Each corner of a robot pedestal needs a plate that ties its leg to the floor: four a pedestal, 1,200 a year. Take the leg's axis as the datum. The leg is a 180 mm square tube, welded on top. The pedestal's middle lies at (+200, +200), and the allowed floor area ends at x = -200 and y = -400.

The floor anchors are three M20 studs at (-100, -300), (-100, -165) and (+40, -250), with 37 mm washers. In the worst hard stop the corner lifts with 20 kN, shared by the three. Two corners are mirror images of the other two, and I'd rather not stock two versions. The floor may be damp with coolant.

The plate has to carry the lift from the studs back to the leg's face at y = -90. The studs stand 210, 75 and 160 mm beyond it, 148 on average, so the moment is 20 kN × 0.148 = 3 kN m. A plate 250 wide and 20 thick sees 3,000,000 / (250 × 20² / 6) = 180 MPa. At this thickness S235 yields at 225, so I don't go thinner.

It measures 250 x 440 and runs from -140 to +110 and from -340 to +100, which leaves room for the weld round the leg. The stud holes are 24 mm, for anchors that end up slightly off.

Laser cutting makes outline and holes in one go. Both faces are alike, with a 1 mm bevel round each rim, so the plate turned over serves the mirrored corners. The bevel also takes off the sharp edge before painting.

The model, in CadQuery:

```python
"""Foot. The origin is the pedestal's middle, on the floor; the leg's axis stands at (-200, -200)."""

import cadquery as cq

FOOT_T = 20
RIM_BEVEL = 1  # takes the cut edge off both rims
STUDS = ((-300, -500), (-300, -365), (-160, -450))


def make_foot():
    return (
        cq.Workplane("XY")
        .box(250, 440, FOOT_T, centered=False)
        .translate((-340, -540, 0))
        .edges("|Z")
        .fillet(10)
        .faces("|Z")
        .edges()
        .chamfer(RIM_BEVEL)
        .faces(">Z")
        .workplane(origin=(0, 0, 0))
        .pushPoints(STUDS)
        .hole(24)
    )


result = make_foot()
```
